A drone's arm folds sideways by 90 degrees, and this part is the outer half of the joint. Datum: the joint plane x = 0 on the arm's axis, x outward, z up.

- The inner half has a flat stop face at x = 0. Its two lugs reach 8.5 mm past that plane, above and below a slot 12 mm high that starts at y = -3 and is 9 mm deep.
- An 8 mm spring pin stands upright at x = 0, y = 15.
- A lock nut slides over this part. Its lip, 44.4 mm in bore, pulls on a 45 degree shoulder at x = 41 to 43. Its plain 48.1 mm bore covers x = -1.5 to 41 when shut and moves 33 mm outward when open. It must not shake loose in either place.
- The outer arm is a 40 x 36 mm carbon tube.
- A stop ring, 44.1 mm in bore, sits on this part at x = 81 to 91 and ends the nut's travel. Two M4 screws enter through it from the sides at x = 86.
- Cables pass in a 21 mm bore at y = -6.
- Peak bending is 190 N m, outdoors and wet.
- 1,600 a year.

The joint has to carry 190 N m with no play and still slide freely inside the nut. I turn it from 7075-T6, mill the hinge end and hard anodise it as the nut's sliding surface.

The body is 48.02 mm across, a close fit in the 48.1 mm bore. At x = 41 it drops by a 45 degree cone to a 44 mm tail, so the nut's pull presses the flat face home.

The hinge lug is 11.8 mm thick for the 12 mm slot. Steps 9 mm deep clear the other half's lugs by 0.5 mm with the arm open, and by about 0.05 mm at the tightest point of the swing. At 90 degrees this part's own lug, whose side lies 9 mm from the pin's axis, meets the floor of the slot and stops the arm.

A groove at x = 34 to 36.7, 45 mm across at its floor, holds a 2 mm O-ring. The nut's plain bore covers that place both shut and open, so the ring always grips.

The tube is bonded over 88 mm in a 40.1 mm seat. The tail's section modulus is 2,594 mm³, so the peak gives 73 MPa. Side holes of 4.1 mm pass the screws close to the neutral axis for lift.

The model, in FreeCAD:

```python
"""Fold tongue."""

import math
import FreeCAD as App
import Part
from FreeCAD import Vector

INDEX_HOLE = 4.1
TUBE_SEAT = 40.1
KNUCKLE_D = 48.02
PIVOT_Y = 15
PIN_D = 8
RING_BORE = 45
RING_FROM = 34
RING_TO = 36.7
LUG_R = 8.5
LUG_FLOOR = 9
LUG_FILLET = 5
TONGUE_T = 11.8
TONGUE_STEP_Y = -3
LEAD_BORE, LEAD_Y = 21, -6
SLEEVE_TO = 48
SLEEVE_D = 56
CONE_ANGLE = 45
CONE_FROM = 41
LOCK_PITCH = 3
LOCK_TURNS = 11
TONGUE_END, TAIL_D, TONGUE_FLOOR, TONGUE_STOP, TONGUE_BORE = 128, 44, 14, 40, 34
STOP_FROM = SLEEVE_TO + LOCK_PITCH * LOCK_TURNS
STOP_L = 10
TONGUE_SCREW = STOP_FROM + STOP_L / 2
BLANK_FROM = -LUG_R - 1  # the blank starts clear of the lug's round end


def tan(degrees):
    return math.tan(math.radians(degrees))


def lathe(profile):
    """A round body from its section, given as (diameter, place along the axis)."""
    points = [Vector(at, d / 2, 0) for d, at in profile]
    face = Part.Face(Part.makePolygon(points + points[:1]))
    return face.revolve(Vector(0, 0, 0), Vector(1, 0, 0), 360)


def on_cone(d):
    """Diameter and place on the lock's cone, which faces away from the inner half."""
    return d, CONE_FROM + (KNUCKLE_D - d) / 2 / tan(CONE_ANGLE)


TONGUE_OUTSIDE = [(TAIL_D - 1, TONGUE_END), (TAIL_D, TONGUE_END - 0.5), on_cone(TAIL_D), on_cone(KNUCKLE_D), (KNUCKLE_D, BLANK_FROM)]
TONGUE_INSIDE = [(TUBE_SEAT + 1, TONGUE_END), (TUBE_SEAT, TONGUE_END - 0.5), (TUBE_SEAT, TONGUE_STOP), (TONGUE_BORE, TONGUE_STOP), (TONGUE_BORE, TONGUE_FLOOR)]


def knuckle_edge():
    """What is cut away beyond the inner half's end, seen from above: along its flat face, then round its lug. The mirror image cuts this part."""
    lug_y = PIVOT_Y + LUG_FLOOR - LUG_R
    fillet_y = lug_y - math.sqrt((LUG_R + LUG_FILLET) ** 2 - LUG_FILLET ** 2)
    top = Vector(0, lug_y + LUG_R, 0)
    start = Vector(0, fillet_y, 0)
    centre = Vector(LUG_FILLET, fillet_y, 0)
    meet = Vector(0, lug_y, 0) + Vector(LUG_FILLET, fillet_y - lug_y, 0).normalize() * LUG_R
    middle = centre + (start + meet - centre * 2).normalize() * LUG_FILLET
    lines = Part.makePolygon([
        top, Vector(-8, lug_y + LUG_R, 0), Vector(-8, 38, 0), Vector(22, 38, 0),
        Vector(22, -34, 0), Vector(0, -34, 0), start,
    ])
    fillet = Part.Arc(start, middle, meet).toShape()
    lug = Part.Arc(meet, Vector(LUG_R, lug_y, 0), top).toShape()
    return Part.Face(Part.Wire(lines.Edges + [fillet, lug]))


def tongue_steps():
    steps = []
    for z in (-TONGUE_T / 2 - 26, TONGUE_T / 2):
        step = Part.makeBox(20, 36, 26, Vector(LUG_FLOOR - 20, TONGUE_STEP_Y, z))
        steps.append(step.makeFillet(LUG_FILLET, [e for e in step.Edges if e.BoundBox.XLength > 19]))
    return steps


part = lathe(TONGUE_OUTSIDE + [(0, BLANK_FROM), (0, TONGUE_FLOOR)] + TONGUE_INSIDE[::-1])

waste = knuckle_edge().translated(Vector(0, 0, -30)).extrude(Vector(0, 0, 60))
part = part.cut(waste.mirror(Vector(0, 0, 0), Vector(1, 0, 0)))
part = part.cut(lathe([(RING_BORE, RING_FROM), (SLEEVE_D, RING_FROM), (SLEEVE_D, RING_TO), (RING_BORE, RING_TO)]))
for step in tongue_steps():
    part = part.cut(step)
part = part.cut(Part.makeCylinder(LEAD_BORE / 2, 40, Vector(-20, LEAD_Y, 0), Vector(1, 0, 0)))
part = part.cut(Part.makeCylinder(PIN_D / 2, 60, Vector(0, PIVOT_Y, -30)))
part = part.cut(Part.makeCylinder(INDEX_HOLE / 2, 60, Vector(TONGUE_SCREW, -30, 0), Vector(0, 1, 0)))

result = part.removeSplitter()
Part.show(result)
```
